- Keeps a 12 V lead battery from sliding on its shelf in a delivery van. A separate strap holds it down.
- Datum: the middle of the battery's underside, on the flat shelf.
- Battery: 166 (x) by 175 (y), 125 high, upright corners R6, 8.5 kg.
- The shelf has M6 threads at x = 0, y = ±118.
- The strap's two feet, 40 wide, come down over those threads and end 4 above the shelf.
- Room: x ±98.5, because a second battery's seat may stand beside this one; y ±140.
- Load: 2 g sideways on rough ground, 170 N.
- Dry, closed bay, up to about 60 °C.
- 60 a year.

The battery only has to be stopped at its foot, so a flat frame round it is enough. I laser-cut it from 5052-H32 sheet, which needs no folding and no tool. The strap's feet end 4 above the shelf, and that sets the thickness: the feet then clamp the frame instead of hanging over a gap.

The window is 166.6 x 175.6, which leaves 0.3 on each side for the battery to drop in. Its corners are R5, inside the battery's R6, so they don't foul. At 170 N the 4 mm edge sees about 0.25 MPa.

Outside, the frame is 196 x 266. The width leaves 1 mm to a neighbouring seat. The long ends are 45 wide, so the two 7 mm holes for M6 screws sit well inside the metal and the strap's feet lie flat.

The part in OpenSCAD (millimetres):

```openscad
// Battery seat.

$fn = 96;

eps = 0.01;
SIDES = [1, -1];  // the ends toward +y and -y
DECK_T = 4;
BACKUP = [166, 175, 125];
STRAP_SCREW_Y = 118;
STRAP_SCREW_D = 7;

module oblong(wide, long, radius) {
    offset(r = radius)
        square([wide - 2 * radius, long - 2 * radius], center = true);
}

module face() {
    oblong(BACKUP[0] + 30, 2 * STRAP_SCREW_Y + 30, 10);
}

module holes() {
    for (s = SIDES)
        translate([0, s * STRAP_SCREW_Y, -eps])
            cylinder(d = STRAP_SCREW_D, h = DECK_T + 2 * eps);
}

module window() {
    translate([0, 0, -eps])
        linear_extrude(height = DECK_T + 2 * eps)
            oblong(BACKUP[0] + 0.6, BACKUP[1] + 0.6, 5);
}

difference() {
    linear_extrude(height = DECK_T)
        face();
    holes();
    window();
}
```
